Between the lifting arm of an inspection camera and the split clamp round its lens, a carrier is needed. Heights are counted from the centre of the lifting carriage, sideways sizes from the lens's centreline.

- Arm: a flat end, 16 mm wide, from 26 mm above to 22 mm below, with M4 threads 10 mm deep on the centreline at 18 mm above and 14 mm below.
- Clamp: its flat back, 44 mm wide and 22 mm high, is centred 11 mm below and stands 8 mm in front of the arm's end. Two M3 screws, 17.5 mm left and right at mid-height, come through it from the front and reach 7 mm past its back.
- Lens axis: 19 mm in front of the clamp's back. The lens is 28 mm in diameter; the camera, 29 mm square, starts 38 mm above.
- Load: 0.33 kg of optics. The clamp is opened for service while the carrier stays in place.
- Indoor use, 15 to 30 °C. Quantity: 40 a year.

The arm has two screws on one line and the clamp has two across it, so a plate has to join the patterns. It is milled from 6061-T6, 64 x 44 mm, and fills the 8 mm between them.

The lower arm screw lies right behind the clamp. Both M4 heads are therefore sunk 4.5 mm deep; they are 4 mm high, so the clamp's back sits flat over them. Below each head 3.5 mm of metal remains.

The clamp's M3 screws have their threads in the plate itself and use 7 of its 8 mm, so they don't come out behind. Removing them frees the lens, while the plate stays on the arm and keeps its position.

The plate is as wide as the clamp and ends level with its lower edge. At the top it extends to 42 mm above the carriage's centre, where the last 9 mm are thinned to 5 mm. Its front face keeps 5 mm from the lens and at least 4.5 mm from the camera. It is tumbled and anodised.

The part in CadQuery (millimetres):

```python
"""Camera plate. Stands behind the lens, and carries its clamp.

x runs down from the carriage's centre, and z from the arm's end toward the lens.
"""

import cadquery as cq

METRIC = {2: (0.4, 2.4, 4.5), 2.5: (0.45, 2.9, 5), 3: (0.5, 3.4, 6), 4: (0.7, 4.5, 8), 5: (0.8, 5.5, 10), 6: (1, 6.6, 11)}  # pitch, clearance, counterbore

PLATE_T = 8
CAMERA_BED_TOP = 487
CAMERA_POSE = 67
CAMERA_Z = CAMERA_BED_TOP - CAMERA_POSE
CLAMP_Z = 409
CLAMP_H = 22
CLAMP_W = 44
CLAMP_SCREW_X = 17.5
CAMERA_PLATE_HOLES = [(-18, 0), (14, 0)]


def block(x0, x1, y0, y1, z0, z1):
    return cq.Workplane("XY").box(x1 - x0, y1 - y0, z1 - z0, centered=False).translate((x0, y0, z0))


_, clearance, counterbore = METRIC[4]

part = (
    block(-42, CAMERA_Z - CLAMP_Z + CLAMP_H / 2, -CLAMP_W / 2, CLAMP_W / 2, 0, PLATE_T)
    .cut(block(-42, -33, -CLAMP_W / 2, CLAMP_W / 2, PLATE_T - 3, PLATE_T))
    .faces(">Z")
    .workplane(origin=(0, 0, PLATE_T))
    .pushPoints(CAMERA_PLATE_HOLES)
    .cboreHole(clearance, counterbore, 4.5)
    .faces(">Z")
    .workplane(origin=(0, 0, PLATE_T))
    .pushPoints([(CAMERA_Z - CLAMP_Z, y) for y in (-CLAMP_SCREW_X, CLAMP_SCREW_X)])
    .hole(3)
)

result = part
```
